The starter battery of a tracked dumper hangs on an upright steel bulkhead, and this tray carries it. Datum: the bulkhead's face and the battery's seat, with y from the battery's middle.

- The battery is 207 mm wide, 175 deep from the bulkhead and 190 high, and weighs 12 kg. Its lower edges are rounded to 5 mm.
- The bulkhead has four M6 nuts, 218 mm above the seat, at y ±16 and ±70. The middle two also hold a separate clamp that presses on the battery's top.
- The battery must not slide on slopes or in turns.
- Jolts of 3 g downward.
- It must lift out without removing the tray.
- Inside an engine housing, with damp and some acid. 60 a year.

All four nuts are above the battery, so the tray has a tall back that hangs from them and a floor folded from its foot. The back runs up to 232 mm, 14 past the screws.

The floor is a cantilever. At 3 g the battery weighs 353 N, about 90 mm out, which puts 32 N m on the fold. Over 196 mm of 3 mm S235 that is 32,000 / (196 × 3.04² / 6) = 106 MPa. With 1.9 mm sheet it would be 270, past yield.

Low lips on the other three sides stop the battery sliding. They rise 19 mm above the seat, so it is lifted over them by hand. Inside there is 0.5 mm of play all round, and the folds' 4 mm inside radius fits under the battery's rounded edges.

The corners are left open, which saves welding and lets water out. It is laser-cut, folded four times and powder-coated.

CAD program (build123d, mm):

```python
"""Battery tray. Hangs by its back on the bulkhead's face, x = 0; the battery's seat is z = 0."""

from math import atan2, degrees, dist, radians, tan
from build123d import *

T2 = 1.9
T3 = 3.04
T5 = 4.76
T6 = 6.35
BEND_RADIUS = {T2: 2.5, T3: 4, T5: 6.5, T6: 8}
CLEAR = {3: 3.2, 4: 4.5, 6: 6.6, 8: 9, 10: 11, 14: 14.5, 20: 21}  # holes that screws pass through
BATTERY = (175, 207, 190)
TRAY_LIP = 22
TRAY_PLAY = 0.5
TRAY_SCREWS = (-70, 70)
CLAMP_SCREWS = (-16, 16)
CLAMP_SCREW_RISE = 28
CLAMP_BACK = 42


def outline(corners):
    """A face through corners (x, y) or (x, y, radius)."""
    with BuildSketch() as face:
        Polygon(*[corner[:2] for corner in corners], align=None)
        for corner in corners:
            if len(corner) > 2:
                fillet(face.vertices().sort_by_distance(corner[:2])[0], corner[2])
    return face.sketch


def plate(corners, thickness, plane=Plane.XY, mode=Mode.ADD):
    extrude(plane * outline(corners), thickness, dir=plane.z_dir, mode=mode)


def box_corners(x0, x1, y0, y1, *radius):
    return [(x0, y0, *radius), (x1, y0, *radius), (x1, y1, *radius), (x0, y1, *radius)]


def holes(points, diameter, depth, plane=Plane.XY):
    """Holes from the plane along its normal."""
    with BuildSketch() as circles:
        with Locations(*points):
            Circle(diameter / 2)
    extrude(plane * circles.sketch, depth, dir=plane.z_dir, mode=Mode.SUBTRACT)


def setback(thickness, angle=90, radius=None):
    """From the outside corner of a fold to where the sheet starts to bend."""
    return ((radius or BEND_RADIUS[thickness]) + thickness) * tan(radians(abs(angle) / 2))


def fold(sheet, start, end, angle, thickness, length=0, radius=None):
    """Bends the sheet that lies on a plane up (or down) along its edge from start to end, and adds a flange of that flat length.

    The flange grows to the left of the edge. Returns its plane: x along the edge from start, y away from the bend.
    """
    radius, width = radius or BEND_RADIUS[thickness], dist(start, end)
    edge = sheet.location * Pos(*start) * Rot(0, 0, degrees(atan2(end[1] - start[1], end[0] - start[0])))
    centre = thickness + radius if angle > 0 else -radius
    section = edge * Rot(90, 0, 0) * outline(box_corners(0, width, 0, thickness))
    revolve(section, Axis((0, 0, centre), (1 if angle > 0 else -1, 0, 0)).located(edge), abs(angle))
    flange = Plane(edge * Pos(0, 0, centre) * Rot(angle, 0, 0) * Pos(0, 0, -centre))
    if length:
        plate(box_corners(0, width, 0, length), thickness, flange)
    return flange


sheet, back, radius = Plane.XY.offset(-T3), setback(T3), BEND_RADIUS[T3]
half, end = BATTERY[1] / 2 + TRAY_PLAY - radius, T3 + BATTERY[0] + 2 * TRAY_PLAY - radius
with BuildPart() as part:
    plate(box_corners(back, end, -half, half), T3, sheet)
    fold(sheet, (back, 2 - half), (back, half - 2), 90, T3, BATTERY[2] + CLAMP_BACK - radius)
    fold(sheet, (end, half - 2), (end, 2 - half), 90, T3, TRAY_LIP - back)
    fold(sheet, (back + 2, half), (end - 2, half), 90, T3, TRAY_LIP - back)
    fold(sheet, (end - 2, -half), (back + 2, -half), 90, T3, TRAY_LIP - back)
    holes([(y, BATTERY[2] + CLAMP_SCREW_RISE) for y in CLAMP_SCREWS + TRAY_SCREWS], CLEAR[6], T3, Plane.YZ)

result = part.part
```
